This part joins a robot's forearm to the reducer that rolls it. Distances are from the reducer's output face, forward positive.

- Output: diameter 97; twelve M5 threads, 7.5 deep, on a 72 circle; recess 49 × 2 deep; pin hole of 4 at radius 36. A 44 mm input shaft turns inside and stands 1 proud.
- Reducer case, standing still: diameter 115 up to −1; its mounting flange ends at −14, with M5 cap heads on a 132 circle. These should be covered.
- Forearm: its face lies at +10, with a 90 H7 bore 6 deep. M6 screws come from the front on a 135 circle, 11° either side of each quarter; pin of 4 at 45°.
- A cable tube of 34 is pressed in on the axis.
- Loads: 500 N m bending, 98 N m torque.
- Coolant splashes outside.
- 400 a year.

Every surface but the holes is round about one axis, so the flange is turned from 6061 bar and finished on the mill.

A web 9 thick takes the twelve output screws. Bending loads the worst of them with 4 × 500 / (12 × 0.072) = 2.3 kN, which M5 carries. Their heads lie in an 83 mm recess inside the front spigot and end 1 short of its rim, so the forearm closes over them.

Behind, a thin ring 1.5 long centres in the output's recess; inside it a 45.4 relief clears the turning shaft. In front, a spigot 5 long centres the forearm.

The 148 mm rim runs back as a skirt to −13, 1 mm from the case's flange. Its inside diameter of 142 clears the screw heads, which reach 140.5. The M6 threads run through 18 mm of rim, three diameters in aluminium. Two reamed holes take the pins that clock reducer and forearm.

The model, in CadQuery:

```python
"""J4 flange. The reducer's output face is z = 118, and +z points forward, to the forearm."""

import math
import cadquery as cq

WRIST_DOWEL = (4, 10)
PLAY = 0.03
J4_SEAT = 93
J4_OUTPUT = J4_SEAT + 25
RING_R = 74
RING_X = 128
COLLAR_CIRCLE = 135
COLLAR_SPREAD = 11  # degrees from each quarter, where the forearm has a rib, to the screws on either side


def polar(radius, angle):
    return radius * math.cos(math.radians(angle)), radius * math.sin(math.radians(angle))


def ring(count, circle):
    """A bolt circle that straddles the axes."""
    return [polar(circle / 2, (k + 0.5) * 360 / count) for k in range(count)]


COLLAR_PILOT, COLLAR_DOWEL = 90, 45  # the dowel's angle
COLLAR_SCREWS = [polar(COLLAR_CIRCLE / 2, rib + side * COLLAR_SPREAD) for rib in range(0, 360, 90) for side in (-1, 1)]

J4_SLEEVE_R = 34 / 2
J4_WEB = 127
J4_SPIGOT, J4_RELIEF = (49 - PLAY) / 2, 44.6 / 2 + 0.4  # radii: in the output's recess, and clear of the input shaft
J4_SPIGOT_END, J4_BODY_ROOM, J4_HEAD_ROOM = J4_OUTPUT - 1.5, 115 / 2 + 1, RING_R - 3  # its skirt covers the reducer and the heads of the case screws
J4_SKIRT = J4_SEAT + 11 + 1
J4_SKIRT_ROOT, COLLAR_SPIGOT = J4_SKIRT + 5, (COLLAR_PILOT - PLAY) / 2
COLLAR_BORE, COLLAR_END = 41.5, RING_X + 5
C = 0.5  # chamfer of the outer corners

# half section: radius, height
J4_FLANGE = [
    (J4_SLEEVE_R, J4_OUTPUT + 2 + C), (J4_SLEEVE_R + C, J4_OUTPUT + 2),
    (J4_RELIEF, J4_OUTPUT + 2),
    (J4_RELIEF, J4_SPIGOT_END + C), (J4_RELIEF + C, J4_SPIGOT_END),
    (J4_SPIGOT, J4_SPIGOT_END),
    (J4_SPIGOT, J4_OUTPUT), (J4_BODY_ROOM, J4_OUTPUT),  # reducer seat
    (J4_BODY_ROOM, J4_SKIRT_ROOT + C), (J4_BODY_ROOM + C, J4_SKIRT_ROOT),
    (J4_HEAD_ROOM, J4_SKIRT_ROOT),
    (J4_HEAD_ROOM, J4_SKIRT + C), (J4_HEAD_ROOM + C, J4_SKIRT),
    (RING_R - C, J4_SKIRT), (RING_R, J4_SKIRT + C),
    (RING_R, RING_X - C), (RING_R - C, RING_X),
    (COLLAR_SPIGOT, RING_X),
    (COLLAR_SPIGOT, COLLAR_END - C), (COLLAR_SPIGOT - C, COLLAR_END),
    (COLLAR_BORE + C, COLLAR_END), (COLLAR_BORE, COLLAR_END - C),
    (COLLAR_BORE, J4_WEB),
    (J4_SLEEVE_R + C, J4_WEB), (J4_SLEEVE_R, J4_WEB - C),
]
flange = cq.Workplane("XZ").polyline(J4_FLANGE).close().revolve(360, (0, 0, 0), (0, 1, 0))

# reducer screws
web = cq.Workplane("XY", origin=(0, 0, J4_OUTPUT))
reducer_screws = web.pushPoints(ring(12, 72)).circle(5.5 / 2).extrude(J4_WEB - J4_OUTPUT)

# collar screws, M6
collar_screws = (
    cq.Workplane("XY", origin=(0, 0, J4_SKIRT_ROOT))
    .pushPoints(COLLAR_SCREWS)
    .circle(6 / 2)
    .extrude(RING_X - J4_SKIRT_ROOT)
)

# the seat of the pin that clocks the reducer's output, H7 for an n6 shank
dowel = web.center(36, 0).circle(WRIST_DOWEL[0] / 2).extrude(J4_WEB - J4_OUTPUT)

# collar's dowel, reamed, with the drill's 140 degree point below
r, depth = WRIST_DOWEL[0] / 2, WRIST_DOWEL[1] / 2
pilot = r - 0.1
deep = depth + 0.5
collar_dowel = (
    cq.Workplane("XZ", origin=(*polar(COLLAR_CIRCLE / 2, COLLAR_DOWEL), RING_X))
    .polyline([
        (0, -deep - pilot / math.tan(math.radians(70))),
        (pilot, -deep),
        (pilot, -depth),
        (r, -depth),
        (r, 0),
        (0, 0),
    ])
    .close()
    .revolve(360, (0, 0, 0), (0, 1, 0))
)

result = flange.cut(reducer_screws).cut(collar_screws).cut(dowel).cut(collar_dowel)
```
